Please design the front end piece of a servo motor. It bolts the motor to a machine and holds the front bearing and shaft seal. Depths run back from the machine's face; x, y start at the shaft axis, x to the right and y up as seen from the machine.

- Machine: 110 mm locating bore, 4 mm deep; four M8 screws on a 130 mm circle at 45°, 13 mm heads behind.
- Seal: 47 x 7, front at 0.5.
- Bearing: 52 x 15, front at 11, clamped from behind by a plate with four M4 threads on a 61 mm circle, on the axes. Its screws come from the front through holes that lead inside, with 7 mm heads on 4 x 8 x 1 mm copper sealing rings.
- Motor body: joint at 19.5, with a 110 mm bore and a bead of sealant at the outer edge. M4 threads at (-31.8, 53.6) and (21.6, 56.5), repeated each quarter turn. Two 4 mm dowels at ±(-21.6, 57), 5 mm proud. Outline 126 mm square, corners hollowed to 40.5 mm from the centre lines.

Loads: 1075 N radial and 400 N axial at the bearing, 35 Nm torque. Coolant splash. 20,000 a year.

The piece joins two accurate fits on each side, so I die-cast it in A380 with 0.5 mm of stock and turn both sides. The front gets the 110 mm spigot, 3.5 mm high, and the seal seat. The rear gets the bearing seat and a 109.92 mm register for the body.

A 3.5 mm web with a 44 mm bore separates seal and bearing, and gives the outer ring a 4 mm wide shoulder. The bearing boss ends at 25.7 mm, 0.3 short of the bearing's rear face, so the plate clamps the ring and not the boss.

The ears are 8 mm thick, with the corners behind them relieved for the bolt heads. The eight body screws sink into counterbores 4.5 mm deep, clear of the machine's face. Between hub and spigot a ring recess goes down to 11 mm depth, which keeps the floor at about 4 mm instead of a solid block. Ribs behind it tie the bearing boss to the rim.

CAD program (build123d, mm):

```python
"""Flange. The machine's face is z = 0 and z points toward the machine, so depths are negative."""

import functools
import math
from build123d import *

HALF = 63  # shaft height
NOTCH, NOTCH_R, EDGE_R = 40.5, 10, 4  # the hollowed corners
RELIEF_R, RELIEF_BLEND = 7.5, 6  # room for the heads of the mounting bolts
SIDE_R = 530  # barrel of the flange's sides
Z_EARS = -8
Z_SEAM = -19.5
STOCK = 0.5
LEAD = 0.5
PIN_DRAFT = 2  # of the pins that core holes
PANEL_W, PANEL_FLOOR, PANEL_Z = 38, 61.6, (-10, -30)
FACE_SCREWS_AT = [(-31.8, 53.6), (21.6, 56.5)]
DOWEL_AT = (-21.6, 57)
CLEARANCE = {2.5: 2.7, 3: 3.4, 4: 4.5, 6: 6.6}
POINT = 140  # of the drills
SPIGOT_D, SPIGOT_H = 110, 3.5
BOLT_CIRCLE, BOLT_HOLE, BOLT_CHAMFER = 130, 9, 1.2
FLANGE_DIAGONAL, FLANGE_CORNER_R, FLANGE_DRAFT, FLANGE_EDGE_R = 155.6, 20, 2, 1.2
RECESS_R, Z_RECESS, HUB_R, Z_HUB = 52, -11, 41, -3
SEAL_BOSS_R, Z_SEAL = 25, -0.5
HUB_CIRCLE, HUB_BORE, Z_HUB_SCREW = 61, 9, -9
FACE_BORE, Z_FACE_SCREW = 9, -4.5
WALL, RIB = 4, 3
WEB_BORE = 44  # between seal and bearing
REGISTER_D, REGISTER_H, REGISTER_PLAY = 110, 2.5, 0.08
RIM_POCKET_AT, RIM_POCKET, RIM_POCKET_DEPTH = (0, 57.7), (31, 3.6), 13
CORNER_CORE_AT, CORNER_CORE_D, CORNER_CORE_DEPTH = (31.8, 53.4), 10.5, 16
SMALL_CORES_AT, SMALL_CORE_D = [(-34, 46.8), (-25.8, 52.4)], 4
DOWEL_HOLE, DOWEL_HOLE_DEPTH = 4.3, 6  # clocks the flange
FRONT_BEARING = (25, 52, 15, 33.6)
Z_FRONT_BEARING = -26
SEAL_D = 47
SEAL_W = 7
Z_HUB_END = Z_FRONT_BEARING + 0.3  # short of the outer ring, so that the retainer clamps the ring
Z_CLIP = Z_FRONT_BEARING + FRONT_BEARING[2]


def slope(angle):
    return math.tan(math.radians(angle))


def polar(r, angle):
    return r * math.cos(math.radians(angle)), r * math.sin(math.radians(angle))


def pinwheel(x, y):
    """A place and its three repeats, a quarter turn apart."""
    return [(x, y), (-y, x), (-x, -y), (y, -x)]


FACE_SCREWS = [p for at in FACE_SCREWS_AT for p in pinwheel(*at)]
DOWELS = pinwheel(*DOWEL_AT)[::2]
BOLTS = pinwheel(*polar(BOLT_CIRCLE / 2, 45))
HUB_SCREWS = pinwheel(HUB_CIRCLE / 2, 0)


def level(z):
    return Plane.XY.offset(z)


def spots(places, z, down=False):
    """Places on the level z; down turns each over, for work from the rear."""
    return [Location((x, y, z), (180 * down, 0, 0)) for x, y in places]


def outline(points, plane=Plane.XY):
    """A closed outline through (u, v), or (u, v, corner radius)."""
    with BuildSketch() as sketch:
        Polygon(*[p[:2] for p in points], align=None)
        for u, v, radius in (p for p in points if len(p) == 3):
            fillet(sketch.vertices().sort_by_distance((u, v, 0))[0], radius)
    return plane * sketch.sketch


def section(points):
    """The half section (r, z) of a round piece."""
    return outline(points, Plane.XZ)


def point_length(d):
    return d / 2 / slope(POINT / 2)


def blind_hole(d, depth):
    with BuildPart() as hole:
        revolve(section([(0, 0), (d / 2, 0), (d / 2, -depth), (0, -depth - point_length(d))]), Axis.Z)
    return hole.part


def core_pins(places, d, z, length):
    """Tapered pins of a die, d across on the level z; a negative length points to the rear."""
    with BuildPart() as pins:
        with BuildSketch(level(z)):
            with Locations(*places):
                Circle(d / 2)
        extrude(amount=length, taper=PIN_DRAFT)
    return pins.part


def barrel(half):
    """A square whose sides are arcs."""
    with BuildSketch() as sketch:
        Rectangle(2 * half + 2, 2 * half + 2)
        for centre in pinwheel(half - SIDE_R, 0):
            with Locations(centre):
                Circle(SIDE_R, mode=Mode.INTERSECT)
    return sketch.sketch


def frame_outline(z, half=HALF, notch=NOTCH, edge=EDGE_R, barrelled=False, relief=0, notch_r=NOTCH_R):
    """The cross-shaped section of the body on the level z."""
    with BuildSketch() as sketch:
        if barrelled:
            add(barrel(half))
        else:
            Rectangle(2 * half, 2 * half)
        with GridLocations(2 * notch + HALF, 2 * notch + HALF, 2, 2):
            RectangleRounded(HALF, HALF, 1 if relief else notch_r, mode=Mode.SUBTRACT)
        if relief:
            with Locations(*BOLTS):
                Circle(relief, mode=Mode.SUBTRACT)
            fillet([v for v in sketch.vertices() if max(abs(v.X), abs(v.Y)) < half - 5], RELIEF_BLEND)
        fillet([v for v in sketch.vertices() if max(abs(v.X), abs(v.Y)) > half - 3], edge)
    return level(z) * sketch.sketch


def side_panels(z):
    """Where the two sunk panels open at the seam."""
    with BuildSketch(level(z)) as sketch:
        with GridLocations(2 * PANEL_FLOOR + 6, 0, 2, 1):
            RectangleRounded(6, PANEL_W, 0.8)
    return sketch.sketch


@functools.cache
def flange_casting():
    seal_r, bearing_r = SEAL_D / 2 - STOCK, FRONT_BEARING[1] / 2 - STOCK
    z_rear, z_boss, z_web = Z_SEAM - STOCK, Z_HUB_END - STOCK, Z_RECESS - WALL
    z_register = Z_SEAM - REGISTER_H - STOCK
    with BuildPart() as casting:
        with BuildSketch(level(Z_EARS)) as plate:
            add(barrel(HALF))
            fillet(plate.vertices(), FLANGE_CORNER_R)
            Circle(FLANGE_DIAGONAL / 2, mode=Mode.INTERSECT)
        extrude(amount=STOCK - Z_EARS, taper=FLANGE_DRAFT)
        inset = (Z_EARS - z_rear) * slope(FLANGE_DRAFT)
        loft([frame_outline(z, HALF - k, NOTCH - k, FLANGE_EDGE_R, True, RELIEF_R + k) for z, k in ((Z_EARS, 0), (z_rear, inset))], ruled=True)
        extrude(side_panels(z_rear), amount=PANEL_Z[0] - z_rear, taper=FLANGE_DRAFT, mode=Mode.SUBTRACT)
        Cylinder(RECESS_R + 2, 60, mode=Mode.SUBTRACT)
        # Spigot, ring recess, hub, seal and bearing seats, register
        revolve(section([
            (SPIGOT_D / 2 + 0.7, STOCK), (SPIGOT_D / 2 + STOCK, SPIGOT_H + STOCK), (RECESS_R, SPIGOT_H + STOCK),
            (RECESS_R - 0.8, Z_RECESS, 2), (HUB_R + 0.5, Z_RECESS, 2), (HUB_R, Z_HUB, 1),
            (SEAL_BOSS_R + 0.3, Z_HUB, 0.5), (SEAL_BOSS_R, Z_SEAL + STOCK), (seal_r + 0.1, Z_SEAL + STOCK),
            (seal_r - 0.3, Z_SEAL - SEAL_W + STOCK, 0.6), (WEB_BORE / 2 - STOCK, Z_SEAL - SEAL_W + STOCK),
            (WEB_BORE / 2 - 0.7, Z_EARS), (WEB_BORE / 2 - STOCK, Z_CLIP - STOCK), (bearing_r - 0.5, Z_CLIP - STOCK, 0.8),
            (bearing_r + 0.2, z_boss), (bearing_r + WALL, z_boss), (bearing_r + WALL + 0.8, Z_HUB - WALL, 1.5),
            (HUB_R - WALL, Z_HUB - WALL, 1.5), (HUB_R - WALL + 0.5, z_web, 3), (RECESS_R - 0.5, z_web, 1.5),
            (RECESS_R, z_register), (REGISTER_D / 2 + 0.3, z_register), (REGISTER_D / 2 + STOCK, z_rear)]), Axis.Z)
        # Bosses for the hub screws and ribs between them
        with BuildSketch(level(Z_HUB - WALL + 1)):
            with PolarLocations(HUB_CIRCLE / 2 + 2.2, 4):
                SlotOverall(13.4, 12.6)
        extrude(amount=z_boss - (Z_HUB - WALL + 1), taper=FLANGE_DRAFT)
        with BuildSketch(level(z_web + 1)):
            with PolarLocations((bearing_r + RECESS_R) / 2 + 2, 4, 45):
                Rectangle(RECESS_R - bearing_r - 1, RIB + 0.6)
        extrude(amount=z_rear - z_web - 1, taper=3)
        with BuildSketch(level(Z_HUB - WALL + 1)):
            with PolarLocations((bearing_r + HUB_R) / 2, 4, 45):
                Rectangle(HUB_R - bearing_r - 3, RIB + 1.44)
        extrude(amount=z_web + 1 - (Z_HUB - WALL + 1), taper=3)
        # Cored holes and pockets keep the rim and the bosses thin
        with BuildSketch(level(z_rear)):
            with PolarLocations(0, 4):
                with Locations(RIM_POCKET_AT):
                    SlotOverall(*RIM_POCKET)
        extrude(amount=RIM_POCKET_DEPTH, taper=PIN_DRAFT, mode=Mode.SUBTRACT)
        add(core_pins(pinwheel(*CORNER_CORE_AT), CORNER_CORE_D, z_rear, CORNER_CORE_DEPTH), mode=Mode.SUBTRACT)
        add(core_pins([p for at in SMALL_CORES_AT for p in pinwheel(*at)], SMALL_CORE_D, z_rear, 3 * SMALL_CORE_D), mode=Mode.SUBTRACT)
        add(core_pins(BOLTS, BOLT_HOLE - STOCK, STOCK, Z_EARS - STOCK), mode=Mode.SUBTRACT)
        add(core_pins(FACE_SCREWS, FACE_BORE - STOCK, STOCK, Z_FACE_SCREW), mode=Mode.SUBTRACT)
        add(core_pins(FACE_SCREWS, CLEARANCE[4] - 0.3, z_rear, Z_FACE_SCREW + STOCK - z_rear), mode=Mode.SUBTRACT)
        add(core_pins(HUB_SCREWS, HUB_BORE - 0.3, 0, Z_EARS + STOCK), mode=Mode.SUBTRACT)
        add(core_pins(HUB_SCREWS, CLEARANCE[4] - 0.3, z_boss, Z_EARS + STOCK - z_boss), mode=Mode.SUBTRACT)
        add(core_pins(pinwheel(*DOWEL_AT), DOWEL_HOLE - 0.3, z_rear, 3 * DOWEL_HOLE), mode=Mode.SUBTRACT)
    return casting.part


def flange_front_cut():
    """What the lathe leaves of face and spigot, and of the seal seat: (r, z) from the free end."""
    r, seat, floor = SPIGOT_D / 2, SEAL_D / 2, Z_SEAL - SEAL_W
    return ([(RECESS_R - 1, SPIGOT_H), (r - LEAD, SPIGOT_H), (r, SPIGOT_H - LEAD), (r, 0), (FLANGE_DIAGONAL / 2 + 1, 0)],
            [(SEAL_BOSS_R + 1, Z_SEAL), (seat + LEAD, Z_SEAL), (seat, Z_SEAL - LEAD), (seat, floor), (WEB_BORE / 2 - 1, floor)])


def flange_rear_cut():
    """The same for register and joint face, and for the bearing seat."""
    r, seat, z = (REGISTER_D - REGISTER_PLAY) / 2, FRONT_BEARING[1] / 2, Z_SEAM - REGISTER_H
    return ([(RECESS_R - 1, z), (r - LEAD, z), (r, z + LEAD), (r, Z_SEAM), (FLANGE_DIAGONAL / 2, Z_SEAM)],
            [(HUB_R, Z_HUB_END), (seat + LEAD, Z_HUB_END), (seat, Z_HUB_END + LEAD), (seat, Z_CLIP),
             (WEB_BORE / 2, Z_CLIP), (WEB_BORE / 2, Z_SEAL - SEAL_W + 1)])


def outside(path, z_free):
    """All that lies beyond a turned outer path."""
    return section([(path[0][0], z_free), *path, (path[-1][0], z_free)])


def inside(path, z_free):
    """All that lies within a bored path."""
    return section([(0, z_free), (path[0][0], z_free), *path, (0, path[-1][1])])


with BuildPart() as flange:
    add(flange_casting())
    for (outer, inner), z_free in ((flange_front_cut(), 10), (flange_rear_cut(), -40)):
        revolve(outside(outer, z_free), Axis.Z, mode=Mode.SUBTRACT)
        revolve(inside(inner, z_free), Axis.Z, mode=Mode.SUBTRACT)
    with Locations(*spots(BOLTS, 0)):
        CounterSinkHole(BOLT_HOLE / 2, BOLT_HOLE / 2 + BOLT_CHAMFER, 1 - Z_EARS, 90)
    with Locations(*spots(FACE_SCREWS, 0)):
        CounterBoreHole(CLEARANCE[4] / 2, FACE_BORE / 2, -Z_FACE_SCREW, 1 - Z_SEAM)
    with Locations(*spots(HUB_SCREWS, Z_HUB)):
        CounterBoreHole(CLEARANCE[4] / 2, HUB_BORE / 2, Z_HUB - Z_HUB_SCREW, -Z_FRONT_BEARING)
    with Locations(*spots(DOWELS, Z_SEAM, True)):
        add(blind_hole(DOWEL_HOLE, DOWEL_HOLE_DEPTH), mode=Mode.SUBTRACT)

result = flange.part
```
